A plastic cap closes the end of a round aluminium housing on a robot joint. The joint between them must keep out dust and splashes to IP54, and again after the cap has been off for service.
- Housing face: a ring from 83 to 91 mm in diameter, with four round lugs, 8 mm across, 90° apart on an 81 mm circle.
- Cap: a rim from 86 to 91 mm in diameter, with matching 8 mm bosses.
- At each lug a sleeve on the cap stands on the housing and holds the gap at 4 mm. It tapers from 5.52 mm at the cap to 5.4 mm.
- The seal shows from outside and mustn't bulge past 91 mm.
- The cap's screws are small, in a plastic cap, so closing force must stay low.
- 3,000 a year are needed.

The gap is fixed at 4 mm, so the seal's free height decides its squeeze. I make it 4.6 mm: 0.6 mm, or 13%, is taken up when the sleeves touch the housing. Silicone is soft enough for small screws and recovers after the cap has been off. Compression moulding forms the ring and its lugs in one piece.

The band runs from 83 to 89.8 mm. The cap's rim meets it over a width of 1.9 mm, which keeps the closing force down. A band out to 91 mm, like the housing's face, with only its top edge stepped and bevelled, wouldn't give the squeezed rubber room enough: rubber keeps its volume, so it would bulge about 0.1 mm past the outline, and nearly 0.2 mm beside the sleeves. So the band's outside stands 0.6 mm inside the outline over its full height. The rim displaces 1.9 × 0.6 = 1.14 mm² of the band's section. Even if all of that went outward, it would bulge 0.3 mm on average over the 4 mm gap and about 0.45 mm at mid-height, which stays within the 0.6 mm.

Each lug has a 5.52 mm hole that fits round the sleeve at its thick end. The sleeves hold the gasket in place while the cap goes on.

CAD program (build123d, mm):

```python
"""Large gasket."""

import math
from types import SimpleNamespace
from build123d import *

ON_BASE = (Align.CENTER, Align.CENTER, Align.MIN)
PILOT = 0.08
CLEAR = {2: 2.4, 2.5: 2.9, 3: 3.4, 4: 4.5, 5: 5.5, 6: 6.6}
GEAR_Z = 3
BULKHEAD = 8
SPOT_DEPTH = 1
CARRIER_SPIGOT = 4
CARRIER_FLANGE = 8
CARRIER_WALL = 5
FRONT_BEARING, REAR_BEARING, TUBE_BEARING = (25, 37, 7, 28.8), (17, 26, 5, 19.9), (12, 18, 4, 13.8)     # 6805, 6803, 6701: bore, outside, width, inner ring
FRONT_LIP = 1.4
REAR_LIP = 1
CLIP, END_PLAY = (33.5, 38.5, 1.5), 0.1   # retaining ring of the front bearing: bore, groove, thickness; what it leaves the bearing
WINDING, WINDING_GAP, PLATE_T, PLATE_SPIGOT, SPRING_H = 3.5, 0.5, 4, 2, 1
ENCODER_T = 4
ENCODER_GAP = 0.5
ENCODER_LIP = 0.5
CLAMP_H = 6
BRIDGE_T = 2
BRIDGE_LIP = (16.5, 1)
BOARD_POST = 9
BOARD_T = 1.6
CAP_SCREWS = 4
GASKET_H, GASKET_SQUEEZE, GASKET_INSET = 4, 0.6, 0.6     # the squeezed rubber bulges into the inset, not past the outline
SPIGOT_RIM = 11.5


def joint_sizes(**sizes):
    """One size of joint. Heights run from the face of the link that it drives (z = 0) toward its cap; the branch points to +x."""
    j = SimpleNamespace(**sizes)
    j.top = j.length + j.cap
    j.link_circle, j.link_angle = j.flange_d - 7, 180 / j.link_screws
    j.land_d = j.flange_d - PILOT
    j.gear_circle = j.gear_d - 6
    j.cup_z = GEAR_Z + j.race_w
    j.web_z = j.cup_z + j.cup_length
    j.carrier_nose = j.web_z + 0.5
    j.carrier_z = j.carrier_nose + CARRIER_SPIGOT
    j.bulkhead_z = j.carrier_z + CARRIER_FLANGE
    j.spot_z = j.bulkhead_z + BULKHEAD - SPOT_DEPTH
    j.carrier_d = j.stator_d + 2 * CARRIER_WALL
    j.carrier_circle = j.carrier_d + 6
    j.front_z = j.carrier_z + CLIP[2]
    j.lip_z = j.front_z + FRONT_BEARING[2] + END_PLAY
    j.bay_z = j.lip_z + FRONT_LIP
    j.stack_z = j.bay_z + WINDING_GAP + WINDING
    j.plate_z = j.stack_z + j.stack + WINDING + WINDING_GAP + PLATE_SPIGOT
    j.plate_circle = j.stator_d + CARRIER_WALL
    j.brake_z = j.plate_z + PLATE_T
    j.rear_z = j.brake_z - REAR_LIP - SPRING_H - REAR_BEARING[2]
    j.motor_ring_z = j.brake_z + j.brake + 0.5
    j.shaft_end = j.motor_ring_z + ENCODER_T - ENCODER_LIP
    j.bridge_z = j.motor_ring_z + ENCODER_T + ENCODER_GAP
    j.post = j.bridge_z - j.brake_z
    j.sensor_z = j.bridge_z + BRIDGE_T
    j.output_ring_z = j.bridge_z + BRIDGE_LIP[1] + TUBE_BEARING[2] + ENCODER_LIP
    j.tube_end = j.output_ring_z + CLAMP_H + 1
    j.board_z = j.sensor_z + BOARD_T + BOARD_POST
    j.spigot_r = j.branch_d / 2 - SPIGOT_RIM
    j.lug_d = j.cap_screw + 5
    j.window = j.root_circle - 11
    j.branch_face = Plane((j.branch, 0, j.branch_z), x_dir=(0, 0, 1), z_dir=(1, 0, 0))
    return j


LARGE = joint_sizes(
    name="Large", d=91, length=112, branch_d=89, branch=54, branch_z=58,
    cap=22, cap_flat=74, cap_circle=81, cap_angle=48, cap_screw=3, cap_screw_l=20, cap_sink_d=6.2,
    # size 20 gear, 60 mm motor
    bore=83, tube_wall=4, flange_d=84, link_screws=12, root_screw=4, root_circle=65,
    gear_d=70, gear_step=58, gear_recess=56, gear_head_z=8.5, gear_screw_l=50, roller_pitch=50, roller=5.5, race_w=13.5,
    cup_d=51, cup_length=29, cup_boss=32, spline_w=7.5,
    output_screw=6, output_screws=8, output_circle=32, output_engage=9, pin_circle=42, lobe_angle=0, scallop=13, clock_angle=180,
    stator_d=60, stator_bore=36, stack=20, brake=12, ratio=120, rated=63, peak=100)


def tan(degrees):
    return math.tan(math.radians(degrees))


class Round(float):
    """In a profile, a corner that is rounded to this radius; a plain number chamfers it."""


def outline(profile):
    """A closed profile of (r, z[, corner]) as (r, z, radius of the arc that ends there: + turns left, 0 is a line)."""
    points = []
    for before, corner, after in zip(profile[-1:] + profile[:-1], profile, profile[1:] + profile[:1]):
        if len(corner) == 2:
            points.append((*corner, 0))
            continue
        at, size = Vector(corner[:2]), corner[2]
        back, on = (Vector(before[:2]) - at).normalized(), (Vector(after[:2]) - at).normalized()
        rounded = isinstance(size, Round)
        leg = size / tan(back.get_angle(on) / 2) if rounded else size
        start, end = at + back * leg, at + on * leg
        points += [(start.X, start.Y, 0), (end.X, end.Y, math.copysign(size, on.cross(back).Z) if rounded else 0)]
    return points


def section(profile):
    """The half section of a piece that is turned about Z."""
    points = outline(profile)
    with BuildSketch(Plane.XZ) as half:
        with BuildLine():
            for start, end in zip(points[-1:] + points[:-1], points):
                if end[2]:
                    RadiusArc(start[:2], end[:2], -end[2])
                else:
                    Line(start[:2], end[:2])
        make_face()
    return half.sketch


def cap_stop(j):
    """A sleeve that passes the gasket and stands on the housing, so that the screw can't crush the gasket."""
    r = CLEAR[j.cap_screw] / 2 + 1
    return [(0, j.length), (r, j.length), (r + 0.06, j.length + GASKET_H), (0, j.length + GASKET_H)]


j = LARGE

r, free_h = j.d / 2 - GASKET_INSET, GASKET_H + GASKET_SQUEEZE
with BuildPart() as body:
    revolve(section([(j.bore / 2, 0), (r, 0), (r, free_h), (j.bore / 2, free_h)]), Axis.Z)
    with PolarLocations(j.cap_circle / 2, CAP_SCREWS, j.cap_angle):
        Cylinder(j.lug_d / 2, free_h, align=ON_BASE)
        Cylinder(cap_stop(j)[2][0], free_h, align=ON_BASE, mode=Mode.SUBTRACT)

result = body.part
```
